Inside a hose reel's drum, liquid must pass from the hollow axle to the hose at up to 20 bar. The axle is 25 mm stainless bar with an 8 mm cross hole, which opens into a flat-bottomed seat 12.1 mm wide, 8 mm from the reel's axis. The hose ends in a banjo, 22 mm across and 16 mm high, held by a G1/4 hollow screw with 10 mm of thread and a head 7 mm high, with a seal on each side of the banjo. The whole stack must stay within the drum's outer radius of 100 mm, yet be reached with a spanner through a window in the drum. A clip takes the hose's pull. Fifty are made a year.

Banjo and screw head take 23 mm, and the riser as drawn ends 76 mm from the axis, which would put the head at 99 mm. But that leaves out the two seals: copper rings of the usual 1.5 mm lift the head to 102 mm, 2 mm proud of the drum. Before it is made, the riser must be shortened to end 73 mm from the axis. The head then ends at 99 mm, just under the drum's surface and open to a spanner.

A 12 mm spigot locates the riser in the axle's seat, and an 18 mm body stands on the axle's surface. The axle is round, so the body's edge stands up to 3.8 mm off it at the sides. The weld must fill that gap and be leak-tested.

An 8 mm passage runs right through. The G1/4 thread is 12 mm deep, for the screw's 10 mm, of which 7 mm engage once the seals are in, and leaves 2.4 mm of wall. At 20 bar that wall sees at most 6.6 MPa, at its inner face.

Stainless 304 matches the axle and the liquid. The thread and the passage are made from one end of 18 mm bright bar, and the spigot is turned on the other.

The model, in CadQuery:

```python
"""Outlet. Heights are measured from the reel's axis."""

import cadquery as cq

G14, G12 = 13.157, 20.955  # ISO 228 pipe threads G1/4 and G1/2
THREADS = {4: (0.7, 3.3), 5: (0.8, 4.2), 6: (1, 5), 8: (1.25, 6.8), 10: (1.5, 8.5), 12: (1.75, 10.2), G14: (1.337, 11.8), G12: (1.814, 19.1)}  # pitch, tap drill
REEL_AXLE_D = 25
OUTLET_D = 18
OUTLET_BORE = 8
OUTLET_SPIGOT = 12
OUTLET_SEAT = 8
OUTLET_R = 76
PIPE_TAP = 12


def tapped_hole(d, depth):
    """A blind tapped hole from z = 0 down, drilled three pitches deeper than its thread."""
    pitch, core = THREADS[d]
    deep = depth + 3 * pitch
    return (
        cq.Workplane("XZ")
        .polyline([(0, 0), (d / 2, 0), (d / 2, -depth), (core / 2, -depth), (core / 2, -deep), (0, -deep - 0.3 * core)])
        .close()
        .revolve(360, (0, 0, 0), (0, 1, 0))
    )


outlet = (
    cq.Workplane("XY", origin=(0, 0, OUTLET_SEAT))
    .circle(OUTLET_SPIGOT / 2)
    .extrude(REEL_AXLE_D / 2 - OUTLET_SEAT)
    .faces(">Z")
    .workplane()
    .circle(OUTLET_D / 2)
    .extrude(OUTLET_R - REEL_AXLE_D / 2)
    .faces("<Z or >Z")
    .edges()
    .chamfer(0.5)
    .faces(">Z")
    .workplane()
    .hole(OUTLET_BORE)
    .cut(tapped_hole(G14, PIPE_TAP).translate((0, 0, OUTLET_R)))
)

result = outlet
```
